- One side wall of a small hood that keeps dust off a cylinder's pivot, on the end of a gripper's housing.
- Datum: the housing's end face and its top edge; mm out and mm down.
- It closes the edge of a bent 2 mm aluminium strip, the hood's back. The strip's outside runs from the top edge out to 117, down to 61, slopes in to 74 out at about 77 down, drops to 179, and slopes back toward the end face at about 205. Both its ends stop 2 mm short of that face, on foam tape.
- The end face has M4 threads at 28, 98 and 168 down, 9 mm beyond this wall's outer surface, reached from outside.
- The end face's own M4 screws have Ø7.6 heads, in a row 19 mm beyond this wall's outer surface.
- A Ø14 rubber grommet for two sensor leads sits 35 out, 150 down.
- IP54; no load beyond the hood's own weight.
- 120 a year.

The wall is welded to an aluminium strip, so it is the same 2 mm 5052, cut by laser, folded once and powder coated after welding.

Its outline follows the strip's outer surface, rounded corners included. It laps the strip's edge, and the weld can be dressed flush.

The screws have to be reached from outside, so the flange turns outward, away from the hood's inside. It stands 14 mm beyond the wall, with three 4.5 mm holes 9 mm out, which leaves room for the screw heads beside the bend. At 15 mm its edge would come within 0.2 mm of the heads of the end face's own screws, and the 0.25 mm play in its holes could use that up; 14 mm leaves 1.2 mm. The flange is 204 mm long, nearly the hood's whole height, and its flat face seals on the housing with a film of surface sealant.

The grommet's hole is cut in the same laser pass.

The model, in FreeCAD:

```python
"""Hood outer side. The housing's end face is at x = 210 and its top edge at y = 0; down is -y."""

import math

import FreeCAD as App
import Part
from FreeCAD import Vector

RIGHT = Vector(1, 0, 0)
FRONT = Vector(0, -1, 0)
CLEARANCE = {4: 4.5, 5: 5.5, 6: 6.6, 8: 9}
HALF_X = 210
SHEET_T = 2
BEND_R = 2
SEAM = 0.3
TAPE_GAP = 2
HOOD_FLANGE = 14  # ends 1.2 short of the heads of the end face's own screws
HOOD_SCREW_OUT = 9
HOOD_SCREW_Z = (-28, -98, -168)
HOOD_LINE = [(HALF_X + TAPE_GAP, -1), (326, -1), (326, -61), (283, -77), (283, -179), (HALF_X + TAPE_GAP + SEAM, -205)]  # middle of the sheet
HOOD_GROMMET, HOOD_GROMMET_D = (245, -150), 14


def rounded(points, radius):
    """The edges of an open line through the points, with its inner corners rounded."""
    edges = []
    start = points[0]
    for before, corner, after in zip(points, points[1:], points[2:]):
        a = (before - corner).normalize()
        b = (after - corner).normalize()
        half = a.getAngle(b) / 2
        reach = radius / math.tan(half)
        middle = corner + (a + b).normalize() * (radius / math.sin(half) - radius)
        edges.append(Part.LineSegment(start, corner + a * reach).toShape())
        edges.append(Part.Arc(corner + a * reach, middle, corner + b * reach).toShape())
        start = corner + b * reach
    edges.append(Part.LineSegment(start, points[-1]).toShape())
    return edges


HOOD_FOLD_X = HALF_X + SHEET_T + BEND_R
HOOD_FLANGE_H = -HOOD_LINE[-1][1] - SHEET_T / 2


def hood_side_plate():
    """The flat of a hood's side, up to where its flange starts to bend."""
    points = [Vector(x, y, 0) for x, y in reversed(HOOD_LINE)]
    edges = rounded(points, BEND_R + SHEET_T / 2)
    edges.append(Part.LineSegment(points[-1], points[0]).toShape())
    outline = Part.Face(Part.Wire(edges)).makeOffset2D(SHEET_T / 2)
    plate = outline.extrude(Vector(0, 0, SHEET_T))
    plate = plate.common(Part.makeBox(HALF_X, HOOD_FLANGE_H, SHEET_T, Vector(HOOD_FOLD_X, -HOOD_FLANGE_H, 0)))
    return plate.cut(Part.makeCylinder(HOOD_GROMMET_D / 2, SHEET_T, Vector(*HOOD_GROMMET, 0)))


def hood_flange():
    """The bent sheet of the flange, with a little of the flat."""
    end_x = HOOD_FOLD_X + 1
    top = SHEET_T + HOOD_FLANGE
    outer = [Vector(end_x, 0, 0), Vector(HALF_X, 0, 0), Vector(HALF_X, 0, top)]
    inner = [Vector(HALF_X + SHEET_T, 0, top), Vector(HALF_X + SHEET_T, 0, SHEET_T), Vector(end_x, 0, SHEET_T)]
    edges = rounded(outer, BEND_R + SHEET_T)
    edges.append(Part.LineSegment(outer[-1], inner[0]).toShape())
    edges += rounded(inner, BEND_R)
    edges.append(Part.LineSegment(inner[-1], outer[0]).toShape())
    return Part.Face(Part.Wire(edges)).extrude(FRONT * HOOD_FLANGE_H)


def make_hood_outer_side():
    """The plate lies on z = 0, and the flange stands up from it."""
    side = hood_side_plate().fuse(hood_flange()).removeSplitter()
    holes = [Part.makeCylinder(CLEARANCE[4] / 2, SHEET_T, Vector(HALF_X, z, SHEET_T + HOOD_SCREW_OUT), RIGHT) for z in HOOD_SCREW_Z]
    return side.cut(holes)


result = make_hood_outer_side()
Part.show(result)
```
